A spraying drone stands on four legs and two skids. This part joins a leg's foot to its skid, and must let a bent leg or skid be changed with a hex key.

Datum: the point where the two axes cross, at right angles.

- Leg: tube, 25 mm outside, 1.5 mm wall, plain end. Its length can suit this part.
- Skid: tube, 20 mm outside, 1.5 mm wall, running through. It slides in from one end.
- The ground is 20 mm from the skid's axis.
- Foam sleeves on the skid leave at least 49 mm free to each side of the leg.
- Hard landing: 590 N upward at the skid, with the leg leaning 15° in the plane across the skid.
- Mud, crop chemicals, rinsing.
- 800 a year.

Landing load should press metal on metal and not rely on clamping friction. The leg therefore stands on a shelf 18 mm from the skid's axis, in a socket 22 mm deep. The clamp keeps it there, and holds the socket shut against the lean: 590 N × sin 15° = 153 N acts across the leg, and pushes one jaw outward with about 125 N at the socket's mouth and the other with about 280 N at the shelf. That is little for an M4 and an M3 screw, but both must be tight before a flight.

One 1.5 mm slit, from the skid's bore up through the socket, lets a single block grip both tubes. An M4 screw between the two bores closes the skid's side, and an M3 screw in an ear closes the socket. Loosening these two frees both tubes.

The block is milled from 6061, 30 mm along the skid plus 8.5 mm for the ear, with 3.5 mm of metal under the skid. That leaves 6.5 mm to the ground. The socket's wall is 2.25 mm. The M4 hole passes only 1.25 mm above the skid's bore, the price of a short part, so the screw should be tightened to a set torque.

The model, in CadQuery:

```python
"""Skid tee."""

import cadquery as cq

LEG_D = 25
SKID_D = 20
TEE_W, TEE_R, TEE_SHELF, TEE_TOP, TEE_D, TEE_SLIT, TEE_SCREW_Z = 30, 13.5, 18, 40, 29.5, 1.5, 13.5
EAR_X, EAR_Z, EAR_W, EAR_END, EAR_BOTTOM = 19, 35.5, 11, 23.5, 31
CLEAR = {2: 2.4, 3: 3.4, 4: 4.5, 5: 5.5, 6: 6.6}


def tee_strap():
    """The tee seen along the skid."""
    return (
        cq.Workplane("YZ")
        .moveTo(-TEE_R, 0)
        .threePointArc((0, -TEE_R), (TEE_R, 0))
        .lineTo(TEE_W / 2, 8)
        .lineTo(TEE_W / 2, TEE_SHELF)
        .lineTo(-TEE_W / 2, TEE_SHELF)
        .lineTo(-TEE_W / 2, 8)
        .close()
        .extrude(TEE_W / 2, both=True)
    )


def tee_collar():
    """The tee's socket and ear, seen along the leg."""
    height = TEE_TOP - TEE_SHELF
    ear = cq.Workplane("XY").box(EAR_END, EAR_W, height, centered=(False, True, False))
    return (
        cq.Workplane("XY")
        .circle(TEE_D / 2)
        .extrude(height)
        .union(ear)
        .edges("|Z and (not >X)")
        .fillet(3.2)
        .translate((0, 0, TEE_SHELF))
    )


def make_skid_tee():
    below_ear = (
        cq.Workplane("XY")
        .box(TEE_W, TEE_W, TEE_TOP, centered=(False, True, False))
        .translate((TEE_W / 2, 0, EAR_BOTTOM - TEE_TOP))
    )
    leg = cq.Workplane("XY", origin=(0, 0, TEE_SHELF)).circle(LEG_D / 2).extrude(TEE_TOP - TEE_SHELF)
    skid = cq.Workplane("YZ").circle(SKID_D / 2).extrude(TEE_W / 2, both=True)
    slit = cq.Workplane("XY").box(3 * TEE_W, TEE_SLIT, TEE_TOP, centered=(True, True, False))

    tee = tee_strap().union(tee_collar()).cut(below_ear).cut(leg).cut(skid).cut(slit)

    # Each screw has a clearance hole on the +y side and a pilot hole on the -y side
    for x, z, clearance, pilot, depth in (
        (0, TEE_SCREW_Z, CLEAR[4], 4, TEE_W / 2),
        (EAR_X, EAR_Z, CLEAR[3], 3, EAR_W / 2),
    ):
        screw = cq.Workplane("XZ", origin=(x, 0, z))
        tee = tee.cut(screw.circle(clearance / 2).extrude(-depth))
        tee = tee.cut(screw.circle(pilot / 2).extrude(depth))
    return tee


result = make_skid_tee()
```
